The head of a lifting arm hangs between two upright side plates, 100 mm apart inside. This is the plate on the far side. Datum: the lower pin's axis; x runs toward the column, z up.
- Lower pin: 40 mm, ending 7 mm inside the plate, held by an M10 countersunk screw. Upper pin: 25 mm, right through, at z 190.
- Elbow block: x −121 to −81, z −50 to 144. M10 threads at x −108, z −26, 26, 78 and 130; 10 mm dowels stand out 8 mm at x −91, z 26 and 130.
- Brace: M10 threads at x −22, z 72 and 140.
- Keep behind x −135 and above z −62, where other parts pass.
- A 4 mm air tube leaves between lower pin and block.
- Up to 19 kN vertically between lower pin and block.
- 120 a year.

Laser-cut S355, 15 mm thick. Strength doesn't set that: 19 kN × 81 mm at the block's edge, on about 225 mm of depth, gives 12 MPa. The recesses do. Screw heads sink 10.5 mm and leave 4.5 mm under them, and the lower pin's socket takes 7 mm from the inside.

Both pin seats and the dowel holes are cut in one set-up, because their spacing keeps the head level. The screws clamp the plate by friction, and the dowels locate it and back that up. Their holes are blind, so the dowels can't work outward.

The outline follows the loads: a 39 mm radius round each pin, a hollow back between them to save weight, and a straight front at x −132, 3 mm inside its limit. The bottom at z −50 leaves 12 mm.

The air tube gets a 16 mm hole at x −60, z 20. An 8 mm hole sits near the upper pin.

CAD program (CadQuery, mm):

```python
"""Far head plate, drawn flat about the lower pin's axis: x as in the brief, y up (the brief's z), and z through the plate, from 0 on its outer face to 15 on its inner."""

from math import cos, radians, sin, sqrt, tan
import cadquery as cq

SCREW_CLEAR = 11  # ISO 273, medium
SCREW_SINK = 22.4  # ISO 10642 heads
COUNTERBORE_D, COUNTERBORE_DEPTH = 18, 10.5  # DIN 974
DRILL_POINT = 118

CHEEK_T = 15
LINK_GAP = 190
MAIN_PIN_D, ROD_PIN_D = 40, 25
NOSE_SOCKET = 7
HEAD_FRONT = -132
HEAD_BOTTOM = -50
HEAD_BROW = 155
HEAD_EAR_R = 39
HEAD_WAIST_R = 120
HEAD_HEEL = 4
HEAD_RELIEF = [(-94, HEAD_BOTTOM), (-90, -40), (-36, -40), (-16, HEAD_BOTTOM)]
HEAD_EAR_HOLE, HEAD_EAR_HOLE_D = (-47, 187), 8
HEAD_SCREW_X, HEAD_SCREW_Z, HEAD_SCREW_PITCH = -108, -26, 52
HEAD_DOWELS, DOWEL_D, DOWEL_L, DOWEL_SEAT = [(-91, 26), (-91, 130)], 10, 24, 16
BRACE_X = -22
BRACE_SCREW_Z = (72, 140)
HEAD_SCREWS = [(HEAD_SCREW_X, HEAD_SCREW_Z + k * HEAD_SCREW_PITCH) for k in range(4)]
HEAD_HOSE_HOLE, HEAD_HOSE_D = (-60, 20), 16


def head_plate():
    """A side plate with an ear at each pin and a hollow back between them."""
    reach = HEAD_EAR_R + HEAD_WAIST_R
    waist_x, waist_y = sqrt(reach ** 2 - (LINK_GAP / 2) ** 2), LINK_GAP / 2
    t = HEAD_EAR_R / reach
    on_lower, on_upper = (waist_x * t, waist_y * t), (waist_x * t, LINK_GAP - waist_y * t)
    heel = (HEAD_HEEL, -sqrt(HEAD_EAR_R ** 2 - HEAD_HEEL ** 2))
    neck = (-HEAD_EAR_R * cos(radians(40)), LINK_GAP + HEAD_EAR_R * sin(radians(40)))
    return (
        cq.Workplane("XY")
        .polyline([neck, (HEAD_FRONT, HEAD_BROW), (HEAD_FRONT, HEAD_BOTTOM), *HEAD_RELIEF, (HEAD_HEEL, HEAD_BOTTOM), heel])
        .threePointArc((HEAD_EAR_R, 0), on_lower)
        .threePointArc((waist_x - HEAD_WAIST_R, waist_y), on_upper)
        .threePointArc((0, LINK_GAP + HEAD_EAR_R), neck)
        .close()
        .extrude(CHEEK_T)
    )


def dowel_hole():
    """A blind reamed hole from the inner face, with the drill's deeper core and point."""
    ream_r, core_r = (DOWEL_D + 0.04) / 2, (DOWEL_D - 0.2) / 2
    seat = CHEEK_T - (DOWEL_L - DOWEL_SEAT + 1)
    core_end = seat - 1
    tip = core_end - core_r / tan(radians(DRILL_POINT / 2))
    return (
        cq.Workplane("XZ")
        .polyline([(0, CHEEK_T), (ream_r, CHEEK_T), (ream_r, seat), (core_r, seat), (core_r, core_end), (0, tip)])
        .close()
        .revolve(360, (0, 0), (0, 1))
    )


def make_far_head_plate():
    screws = HEAD_SCREWS + [(BRACE_X, z) for z in BRACE_SCREW_Z]
    plate = (
        head_plate()
        # Screws from outside
        .pushPoints(screws).circle(SCREW_CLEAR / 2).cutBlind(CHEEK_T)
        .pushPoints(screws).circle(COUNTERBORE_D / 2).cutBlind(COUNTERBORE_DEPTH)
        .pushPoints([(0, LINK_GAP)]).circle(ROD_PIN_D / 2).cutBlind(CHEEK_T)
        .pushPoints([HEAD_EAR_HOLE]).circle(HEAD_EAR_HOLE_D / 2).cutBlind(CHEEK_T)
        .pushPoints([HEAD_HOSE_HOLE]).circle(HEAD_HOSE_D / 2).cutBlind(CHEEK_T)
        # The main pin's socket inside, and its screw from outside
        .faces(">Z").workplane(origin=(0, 0, 0)).hole(MAIN_PIN_D, NOSE_SOCKET)
        .faces("<Z").workplane(origin=(0, 0, 0)).cskHole(SCREW_CLEAR, SCREW_SINK, 90)
    )
    for x, z in HEAD_DOWELS:
        plate = plate.cut(dowel_hole().translate((x, z, 0)))
    return plate


result = make_far_head_plate()
```
